This bracket carries a 90 mm servo motor on its machine and holds the front bearing. Datum: flange face and shaft axis; "behind" is toward the motor. Angles run anticlockwise from the middle of one side of the flange, seen from behind.

- Machine: 90 mm square, pilot 80 h7 standing 3 mm forward, four M6 screws on a 100 mm circle at 45°.
- Shaft seal 35 x 5 mm, from 2 mm in front to 3 mm behind.
- Bearing 52 x 15 mm, front face 6 mm behind. A 1.2 mm snap ring with lugs turns just ahead of it.
- Bearing keeper: four M3 screws at 30.5 mm radius, at 0, 90, 180 and 270°, reaching 6 mm in from behind.
- Frame: face 15 mm behind, bore 82 mm, sealed with 1.5 mm cord; corners notched to 43.8 mm from the axis.
- Four M5 cap screws from the front at 46 mm radius, at 30° and every 90°, heads below the flange face.
- Load: 1,070 N radial at the bearing, 196 N axial.
- IP65; 20,000 a year.

Pilot, seal seat, bearing seat and frame spigot must share one axis, and the rest is walls and bosses. At 20,000 a year that suits a die casting in A380, with about 0.4 mm of stock turned off the seats.

The die parts at the back of the 10 mm flange. The corners are cored from behind, leaving webs round the screw bosses, and eight ribs tie the bearing tube to the spigot.

The bearing seat is 51.99 mm, 0.01 mm tight, and ends 20.8 mm behind the flange face. The bearing therefore stands 0.2 mm proud and the keeper presses on the ring, not on the casting. In front of it a 40 mm bore, 2 mm long, gives the snap ring's lugs room.

The frame spigot is 81.96 mm, so it slides in with 0.04 mm of play. Its groove is 1.25 mm deep and squeezes the cord by about 15%. Counterbores 5.5 mm deep sink the 5 mm screw heads. The keeper's threads are blind, so they open no leak.

CAD program (CadQuery, mm):

```python
"""Front bracket S, for the smallest of three motors; z runs from the flange face toward the motor, and angles from x toward y."""

import math
import cadquery as cq

PILOT_HEIGHT = 3
HUB_FACE = -2  # the hub round the shaft seal
TIE_ANGLE = 30  # the bracket screws stand as a pinwheel, each 15 degrees from a mounting hole
STOCK = 0.4  # on the machined faces of castings
DRAFT, CORE_DRAFT = 1.5, 3
LEAD_IN = 0.5
SLIDE_FIT = 0.04
BEARING_FIT = 0.01
NIP = 0.2  # the front bearing stands proud of its seat, so the keeper clamps a ring that is 0.12 under width too
SPIGOT_LENGTH, SPIGOT_WALL = 4.5, 3
GROOVE_WIDTH = 2
GROOVE_DEPTH = 1.25
GROOVE_START = 1
FLAT_LAND = 16
KEEPER_DEPTH = 7.5  # blind threads for the small motor's keeper


def around(radius, angles):
    return [(radius * math.cos(math.radians(a)), radius * math.sin(math.radians(a))) for a in angles]


def lean(depth, angle=DRAFT):
    return depth * math.tan(math.radians(angle))


flange, corner, flange_thick = 90, 9, 10
bolt_circle, mount_hole, mount_wall, pilot = 100, 6.6, 2.5, 80
dish_r, dish_floor, dish_ring_r = 36, -0.5, 28
land, ridge, waist = 15, 28, 43.8
tie, tie_r, tie_clearance, tie_head = 5, 46, 5.5, 8.5
seal, front_bearing, bearing_z = (25, 35, 5), (25, 52, 15), 6
snap, snap_room, relief_r = (23.9, 1.2), 0.8, 20
skin, front_wall = 2, 4
keeper_r, keeper_screw, keeper_pitch = 30.5, 3, 0.5
stator = 82

half = flange / 2
mount_points = around(bolt_circle / 2, (45, 135, 225, 315))
tie_points = around(tie_r, range(TIE_ANGLE, 360, 90))
keeper_points = around(keeper_r, range(0, 360, 90))
tie_seat = tie + 0.5
seal_end = HUB_FACE + seal[2]
boss_end = bearing_z + front_bearing[2] - NIP


def outline(points):
    """A polygon; a third number rounds that corner."""
    sketch = cq.Sketch().polygon([p[:2] for p in [*points, points[0]]])
    for x, y, radius in [p for p in points if len(p) > 2]:
        sketch.reset().vertices(cq.selectors.NearestToPointSelector((x, y, 0))).fillet(radius)
    return sketch.reset()


def section(points):
    """Half of a round piece, as radius and z."""
    return cq.Workplane("XZ").placeSketch(outline(points))


def cross_points(half):
    """The body's outline: a square with its corners notched for the mounting bolts."""
    notch = waist * math.sqrt(2) - ridge
    side = [(half, -ridge, 1.5), (half, ridge, 1.5), (notch, ridge, 8), (ridge, notch, 8)]
    return [(x * c - y * s, x * s + y * c, r) for c, s in ((1, 0), (0, 1), (-1, 0), (0, -1)) for x, y, r in side]


def spigot_points(diameter, root):
    """A spigot with its O-ring groove and lead-in, from its root."""
    r = (diameter - SLIDE_FIT) / 2
    steps = [(r, 0), (r, GROOVE_START), (r - GROOVE_DEPTH, GROOVE_START), (r - GROOVE_DEPTH, GROOVE_START + GROOVE_WIDTH),
             (r, GROOVE_START + GROOVE_WIDTH), (r, SPIGOT_LENGTH - LEAD_IN), (r - LEAD_IN, SPIGOT_LENGTH)]
    return [(radius, root + z) for radius, z in steps]


def pilot_points():
    r = pilot / 2 - BEARING_FIT
    return [(r - LEAD_IN, -PILOT_HEIGHT), (r, LEAD_IN - PILOT_HEIGHT), (r, 0)]


def tapped(d, depth, pitch):
    """A tapped hole down from z = 0: the thread, and under it the tap drill with its point."""
    drill, floor = (d - pitch) / 2, -(depth + 2 * pitch)
    return section([(0, 0), (d / 2, 0), (d / 2, -depth), (drill, -depth), (drill, floor), (0, floor - lean(drill, 20))]).revolve()


def blunted(sketch, radius=1.2):
    """A coring's sketch with its corners rounded and its slivers left solid."""
    rounded = cq.Sketch()
    for face in sketch.reset().faces().vals():
        wire = face.outerWire()
        if face.Area() > 0.7 * radius * wire.Length():
            rounded.face(wire.offset2D(-radius)[0].offset2D(radius)[0])
    return rounded


def corner_coring(z, end, tie_r, step=0):
    """What lies between the flange's rim, the spigot and the bosses with their webs; step thickens every wall."""
    wall = skin + step
    coring = (
        cq.Sketch()
        .rect(flange - 2 * wall, flange - 2 * wall)
        .rect(bolt_circle - 2 * step, bolt_circle - 2 * step, angle=45, mode="i")
        .circle(stator / 2 + 0.8 + step, mode="s")
        .push(mount_points)
        .circle(mount_hole / 2 + mount_wall + step, mode="s")
        .reset()
        .push(tie_points)
        .circle(tie_r + wall, mode="s")
        .reset()
    )
    for turn in (0, 90):
        for angle, width in ((0, FLAT_LAND + 2 * skin), (TIE_ANGLE, tie), (45, mount_hole / 2)):
            coring.rect(2 * flange, width + 2 * step, angle=turn + angle, mode="s")
    return cq.Workplane(origin=(0, 0, z)).placeSketch(blunted(coring.clean())).extrude(end - z, taper=CORE_DRAFT)


room_r = stator / 2 - SPIGOT_WALL
tube_r, tube_end = front_bearing[1] / 2 + 3, boss_end + STOCK
counterbore = tie_head + 2.5

# the flange and the body behind it, with the turned pilot and spigot
bracket = (
    cq.Workplane(origin=(0, 0, flange_thick))
    .placeSketch(cq.Sketch().rect(flange, flange).vertices().fillet(corner).reset())
    .extrude(-flange_thick, taper=DRAFT)
)
body = (
    cq.Workplane(origin=(0, 0, flange_thick))
    .placeSketch(outline(cross_points(half - 0.2)))
    .extrude(land - flange_thick, taper=DRAFT)
)
spigot = spigot_points(stator, land)
turned = section([(0, -PILOT_HEIGHT), *pilot_points(), *spigot,
                  (tube_r + 2, spigot[-1][1]), (tube_r + 2, boss_end), (0, boss_end)]).revolve()
bracket = bracket.union(body).union(turned)

# the room behind the flange, with its ribs and the keeper's bosses
inner = tube_r + lean(tube_end - bearing_z, CORE_DRAFT)
room = section([(tube_r, tube_end), (room_r, tube_end), (room_r - lean(tube_end - front_wall), front_wall, 1.5),
                (inner, front_wall, 1.5)]).revolve()
ribs = (
    cq.Workplane(origin=(0, 0, front_wall - 0.5))
    .polarArray((tube_r + room_r) / 2, 0, 360, 8)
    .rect(room_r - tube_r + 2, 3.5)
    .extrude(land - 1 - front_wall, taper=CORE_DRAFT)
)
bosses = (
    cq.Workplane(origin=(0, 0, front_wall - 0.5))
    .pushPoints(keeper_points)
    .circle((keeper_screw + 5.5) / 2)
    .extrude(boss_end - front_wall + 0.5, taper=2)
)
bracket = bracket.cut(room).union(ribs).union(bosses)

# the dish inside the pilot: smooth with one raised ring
pilot_top = -PILOT_HEIGHT - STOCK
dish = section([(0, pilot_top), (dish_r, pilot_top), (dish_r - 0.3, dish_floor, 0.8), (dish_ring_r + 0.3, dish_floor, 0.5),
                (dish_ring_r, HUB_FACE, 0.5), (0, HUB_FACE)]).revolve()
bracket = bracket.cut(dish)

# counterbores of the bracket screws, open to the edge
x, y = tie_points[0]
sink = (
    cq.Workplane(origin=(0, 0, -STOCK))
    .center(x, y)
    .circle(counterbore / 2)
    .extrude(tie_seat + STOCK, taper=CORE_DRAFT)
)
mouth = (
    cq.Workplane(origin=(0, 0, -STOCK))
    .center(x + counterbore / 2, y)
    .rect(counterbore, counterbore * 0.7)
    .extrude(tie_seat + STOCK, taper=CORE_DRAFT)
)
sink = sink.union(mouth)
for angle in range(0, 360, 90):
    bracket = bracket.cut(sink.rotate((0, 0, 0), (0, 0, 1), angle))

# the corners are cored from the back, deepest beside the counterbores
ledge = tie_seat + 3
bracket = bracket.cut(corner_coring(land + STOCK, ledge, tie_clearance / 2))
bracket = bracket.cut(corner_coring(ledge, front_wall, counterbore / 2 - 1.3, 0.6))

# the turned bore: seal seat from the front; K6 bearing seat, its shoulder and room for the snap ring from the rear
seal_r, seat_r = seal[1] / 2, (front_bearing[1] - BEARING_FIT) / 2
lip_r, lip_end = seal_r - 1.5, bearing_z - snap[1] - snap_room
bore = section([(0, HUB_FACE), (seal_r + LEAD_IN, HUB_FACE), (seal_r, HUB_FACE + LEAD_IN), (seal_r, seal_end), (lip_r, seal_end),
                (lip_r, lip_end), (relief_r, lip_end), (relief_r, bearing_z), (seat_r, bearing_z),
                (seat_r, boss_end - LEAD_IN), (seat_r + LEAD_IN, boss_end), (0, boss_end)]).revolve()
bracket = bracket.cut(bore)

# screw holes
bracket = bracket.cut(cq.Workplane().pushPoints(mount_points).circle(mount_hole / 2).extrude(flange, both=True))
bracket = bracket.cut(cq.Workplane().pushPoints(tie_points).circle(tie_clearance / 2).extrude(flange, both=True))
thread = tapped(keeper_screw, KEEPER_DEPTH, keeper_pitch)
for x, y in keeper_points:
    bracket = bracket.cut(thread.translate((x, y, boss_end)))

result = bracket
```
